On our swivel head the signal cable, 5.2 mm thick, leaves through the hollow shaft and has to turn with it. Design the piece that joins the cable gland to the shaft's end.

From that end face: the shaft has an M10 × 1 thread, 8 mm deep. The gland has an M8 × 1 thread, 6 mm long. The fixed bracket surrounds the shaft with a 17.1 mm bore, which narrows to 12 mm at 5 mm behind the end face and finishes at 9.5 mm. The gland, wider than 12 mm over its corners, must turn clear of the bracket. The piece is tightened on the bench, before the shaft is slid through a 17 mm bearing and five O-rings of 16.5 mm bore. It carries only the cable's pull and twist. Quantity: 300 a year.

This is a stepped sleeve with a thread at each end, so I turn it from 11SMnPb30 bar, which cuts cleanly, and blacken it.

The M10 × 1 spigot is 7 mm long, with a relief behind its thread so that the shoulder seats flat. With a 5.6 mm bore for the cable, 1.5 mm of wall stays in that relief, enough for a cable's pull.

The collar is 15 mm across and 4 mm long. It passes the bearing and the O-rings and ends 1 mm before the bracket's bore narrows. Two flats 13 mm apart take a spanner. Beyond it the sleeve drops to 11.5 mm, which turns freely in the 12 mm bore.

The outer part is 10 mm long, so the gland seats 0.5 mm clear of the bracket. Its M8 × 1 thread is 7 mm deep, 1 mm more than the gland needs.

The model, in build123d:

```python
"""Holding ring. z = 0 is the face on which the gland sits."""

import math
from typing import NamedTuple
from build123d import *

NZ = (0, 0, -1)
BOTH = (1, -1)
ON_BASE = (Align.CENTER, Align.CENTER, Align.MIN)
EDGE, SMALL_EDGE = 0.4, 0.3  # broken edges
PITCHES = {3: 0.5, 4: 0.7, 5: 0.8, 6: 1, 8: 1, 10: 1}  # M8 and M10 are fine threads
CABLE_BORE = 5.6
HOLDING_RING_D = 11.5
HOLDING_RING_L = 10
HOLDING_COLLAR_D, HOLDING_COLLAR_L, HOLDING_FLATS = 15, 4, 13  # a spanner tightens it before the bracket goes on
SPIGOT_THREAD, SPIGOT_L, SPIGOT_RELIEF = 10, 7, (8.6, 1.5)


class Holes(NamedTuple):
    """A pattern of like holes. Depths are measured from the face, to the end of the full diameter."""

    name: str
    at: list
    into: tuple
    d: float
    depth: float
    thread: float = 0
    thread_depth: float = 0
    seat: tuple = ()  # flat counterbore: diameter, depth
    lead: float = 0.25  # chamfer at the mouth
    reamed: bool = False
    point: float = 140  # the drill's point; 180 leaves a flat floor
    clear: float = 0  # the counterbore goes on so far outside a slanted face


def tapped(name, at, into, size, thread_depth, depth=None, **more):
    pitch = PITCHES[size]
    return Holes(name, at, into, round(size - pitch, 2), depth or thread_depth + 2 * pitch, size, thread_depth, **more)


def cut_holes(patterns):
    """Cuts the patterns out of the part that is being built."""
    for h in patterns:
        steps = [(d / 2, depth) for d, depth in (h.seat or (0, 0), (h.thread, h.thread_depth), (h.d, h.depth)) if d]
        steps = [s for k, s in enumerate(steps) if k == 0 or s[1] > steps[k - 1][1]]
        outline, top = [(0, -h.clear), (steps[0][0] + h.lead, -h.clear)], h.lead or None
        for r, depth in steps:
            outline += [(r, top)] * (top is not None) + [(r, depth)] * (depth > (top or 0))
            top = depth
        outline.append((0, max(top, h.lead) + (h.d / 2 / math.tan(math.radians(h.point / 2)) if h.point < 180 else 0)))
        with BuildPart(mode=Mode.PRIVATE) as tool:
            with BuildSketch(Plane.XZ):
                Polygon(*outline, align=None)
            revolve(axis=Axis.Z)
        with Locations(*[Plane(p, z_dir=h.into) for p in h.at]):
            add(tool.part, mode=Mode.SUBTRACT)


def turned(outline, axis=Axis.Z):
    """A solid of revolution from (radius, height) points."""
    with BuildPart(mode=Mode.PRIVATE) as part:
        with BuildSketch(Plane(origin=(0, 0, 0), x_dir=(0, 1, 0), z_dir=Vector(0, 1, 0).cross(axis.direction)) if axis == Axis.X else Plane.XY if axis == Axis.Y else Plane.XZ):
            Polygon(*outline, align=None)
        revolve(axis=axis)
    return part.part


HOLDING_RING_THREAD = tapped("gland thread", [(0, 0, 0)], NZ, 8, 7, 8.5)

r, collar, spigot, neck, bore = HOLDING_RING_D / 2, HOLDING_COLLAR_D / 2, SPIGOT_THREAD / 2, SPIGOT_RELIEF[0] / 2, CABLE_BORE / 2
seat = -HOLDING_RING_L
shoulder, relief, end = seat + HOLDING_COLLAR_L, seat - SPIGOT_RELIEF[1], seat - SPIGOT_L
with BuildPart() as ring:
    add(turned([(bore, 0), (bore, end + EDGE), (bore + EDGE, end), (neck, end), (spigot, end + spigot - neck), (spigot, relief), (neck, relief), (neck, seat),
                (collar - SMALL_EDGE, seat), (collar, seat + SMALL_EDGE), (collar, shoulder - SMALL_EDGE), (collar - SMALL_EDGE, shoulder), (r, shoulder),
                (r, -SMALL_EDGE), (r - SMALL_EDGE, 0)]))
    with Locations(*[(0, s * HOLDING_FLATS, seat) for s in BOTH]):  # spanner flats
        Box(HOLDING_COLLAR_D, HOLDING_FLATS, HOLDING_COLLAR_L, align=ON_BASE, mode=Mode.SUBTRACT)
    cut_holes([HOLDING_RING_THREAD])

result = ring.part
```
